- Job: in a driverless stacker's chassis, carry the push of a shoulder's top plate on behind the bulkhead.
- Datum: truck centre line x = 0, front of shoulders y = 0, floor z = 0.
- The top plate is 8 mm thick, at z = 247 to 255, and ends on the bulkhead's front.
- Bulkhead: rear face at y = 264.
- Upright: outer face at x = 416, from y = 264 to 330.
- Cabinet wall: inner face at x = 521. A door stop on it, 4 mm thick, starts at y = 297 and must stay clear.
- Load: a leg's two wheels together push up with 8 kN, at their pivot 1,143 mm ahead of the bulkhead. Over 200 mm of shoulder depth that is up to 46 kN rearward.
- Indoors. 300 a year, for left and right.

The push arrives at the bulkhead and has to leave sideways, into the upright and the wall. A flat plate in line with the top plate does that without an offset, so I make it 8 mm thick too, laser cut from S355 and welded on three edges.

It fills the 105 mm between upright and wall. Along the upright it runs the full 66 mm. At the wall it must end before the door stop, so it tapers to 28 mm there and leaves 5 mm free along the wall. The stop is 4 mm thick, and its inner edge comes closer to the knee's sloping edge: 1.6 mm, still clear.

If it took the whole 46 kN, the bulkhead edge would see 46,000/(105 x 8) = 55 MPa. The two side edges together would see 46,000/(94 x 8) = 61 MPa in shear. The flat shape turns over to serve the other side.

The part in build123d (millimetres):

```python
"""Knee, for the side x > 0. x and y are the truck's; z = 0 is the underside, which lies 247 above the floor."""

from build123d import *

SHOULDER_T = 8
BULKHEAD_Y = 258
BULKHEAD_T = 6
BULKHEAD_BACK = BULKHEAD_Y + BULKHEAD_T
BAY_X, BAY_T = 400, 20
UPRIGHT_T = 12
UPRIGHT_D = 66
UPRIGHT_X = BAY_X + (BAY_T - UPRIGHT_T) / 2
CABINET_X = 525
WALL_T = 4
ROOM_X = CABINET_X - WALL_T
DOOR_FRONT = 312


def outline(*corners, mode=Mode.ADD):
    """A polygon; a third number rounds that corner."""
    face = Face(Wire.make_polygon([c[:2] for c in corners]))
    for c in corners:
        if len(c) > 2:
            face = face.fillet_2d(c[2], [face.vertices().sort_by_distance((c[0], c[1], 0))[0]])
    add(face if face.normal_at().Z > 0 else -face, mode=mode)


x, back, tip = UPRIGHT_X + UPRIGHT_T, BULKHEAD_BACK + UPRIGHT_D, DOOR_FRONT - 20
with BuildPart() as knee:  # carries the shoulder's lid on behind the bulkhead, into upright and wall
    with BuildSketch():
        outline((x, BULKHEAD_BACK), (ROOM_X, BULKHEAD_BACK), (ROOM_X, tip), (ROOM_X - 50, back), (x, back))
    extrude(amount=SHOULDER_T)

result = knee.part
```
